This is the right half of the drone's tilting camera housing. Datum: the tilt axis at the parting plane; x to the left, y rearward, z up. A fixed cheek stands at x −23.5, and through it comes a 9 mm hub on the axis, on which the head turns. A micro servo inside drives against that hub. Its case is 12.2 mm wide, and its collar, from which the spline runs on into the hub, reaches x −18.7. The outer faces of its ears are at x −10.4, with 2.2 mm screws at z 19.2 and −8.6. Its lead leaves downward at x −4. In front, a lens hood, with the camera glued to its back, is trapped between the halves: neck 32 mm, with a foot 36 mm across and 1.8 mm thick from y −18 to −19.8. The left half brings two 2.2 mm screws at y 15, z ±10. The head may sweep a 37 mm radius, and tilts from 15° up to straight down. Drizzle reaches it; 100 a year.

Servo and hood have to be laid in from the side, so the half is an open shell, sintered in PA12 on its parting face, which comes out flat.

It is half a drum, 50 mm across and 23 mm deep, half a millimetre short of the cheek. Its round wall is 2 mm. The side is 4 mm, because it is the bearing: the hub runs there in a 9.3 mm hole. The servo's collar ends 0.3 mm inside that wall.

Two 4.6 mm posts rise from the side to x −10.4, and the servo's ears land on them; their pilots are 1.7 mm. The front is cut flat 22 mm ahead of the axis. Its opening is 32.3 mm and the wall 2 mm, so the hood's foot sits behind it with 0.2 mm play and needs no screws. Being round, the hood could still turn and roll the picture, so it is glued to this half.

Two 6.5 mm bosses behind the servo take the closing screws, with pilots 9 mm deep. A 4.5 mm hole lets the lead out below, where water drains as well while the camera looks level. When it looks straight down, the hole lies nearly 18 mm above the inside of the front wall, and alone it would leave water standing round the camera. So a second drain runs parallel to it through the wall at x −5, y −15.5, with its edge level with the back of the hood's foot. It is 5 mm wide, because surface tension can hold water back in a 3 mm hole.

The part in FreeCAD (millimetres):

```python
"""Head right."""

import FreeCAD as App
import Part
from FreeCAD import Vector

PILOT = {2.2: 1.7, 2.9: 2.3, 3.5: 2.8}
PRINT_PLAY = 0.3
WALL = 2
HEAD_D, HEAD_W, HEAD_R, HEAD_SIDE, HEAD_FRONT, HEAD_NOSE_D = 50, 46, 10, 4, 22, 42
HEAD_SCREWS = [(15, 10), (15, -10)]
HUB_D = 9
HOOD_NECK_D = 32
SERVO_UP = 6.8
SERVO_COLLAR = 4
SERVO_EAR_T = 2.5
SERVO_EAR_HOLES = (-19.2, 8.6)
SERVO_LEAD_X = -4
HEAD_DRAIN_D, HEAD_DRAIN = 5, (-5, -15.5)  # its edge is level with the back of the hood's foot
SERVO_X = -(HEAD_W / 2 - HEAD_SIDE - PRINT_PLAY - SERVO_UP - SERVO_COLLAR)
X, Y, Z = Vector(1, 0, 0), Vector(0, 1, 0), Vector(0, 0, 1)


def boss(at, way, d, length):
    return Part.makeCylinder(d / 2, length, Vector(at), way)


def head_drum(inset, side):
    drum = boss(X * (side - HEAD_W / 2), X, HEAD_D - 2 * inset, HEAD_W - 2 * side)
    rims = [e for e in drum.Edges if isinstance(e.Curve, Part.Circle)]
    drum = drum.makeFillet(HEAD_R - side, rims)
    nose = boss((0, 0, 0), -Y, HEAD_NOSE_D - 2 * inset - side / 4, HEAD_FRONT)
    front = Part.makeBox(2 * HEAD_D, HEAD_D + inset - HEAD_FRONT, 2 * HEAD_D,
                         Vector(-HEAD_D, -HEAD_D, -HEAD_D))
    return drum.fuse(nose).removeSplitter().cut(front)


def camera_head():
    """The whole head about its tilt axis, looking toward -y."""
    head = head_drum(0, 0).cut(head_drum(WALL, HEAD_SIDE))
    head = head.cut(boss((0, 0, 0), -Y, HOOD_NECK_D + PRINT_PLAY, HEAD_D))
    head = head.cut(boss(X * -HEAD_W, X, HUB_D + PRINT_PLAY, 2 * HEAD_W))
    for y, z in HEAD_SCREWS:
        head = head.fuse(boss((-HEAD_W / 2 + 3, y, z), X, 6.5, HEAD_W - 6))
    return head.removeSplitter()


def make_head_right():
    half = camera_head().common(
        Part.makeBox(HEAD_D, 2 * HEAD_D, 2 * HEAD_D, Vector(-HEAD_D, -HEAD_D, -HEAD_D)))
    for y, z in HEAD_SCREWS:
        half = half.cut(boss((0, y, z), -X, PILOT[2.2], 9))
    half = half.cut(boss((SERVO_LEAD_X, 0, 0), -Z, 4.5, HEAD_D))
    half = half.cut(boss((*HEAD_DRAIN, 0), -Z, HEAD_DRAIN_D, HEAD_D))  # drains the head while it looks down
    for z in SERVO_EAR_HOLES:  # the servo's ears land on these
        at = (SERVO_X - SERVO_EAR_T, 0, -z)
        half = half.fuse(boss(at, -X, 4.6, HEAD_W / 2 + at[0] - 3.2))
        half = half.cut(boss(at, -X, PILOT[2.2], 8))
    return half.removeSplitter()


result = make_head_right()
Part.show(result)
```
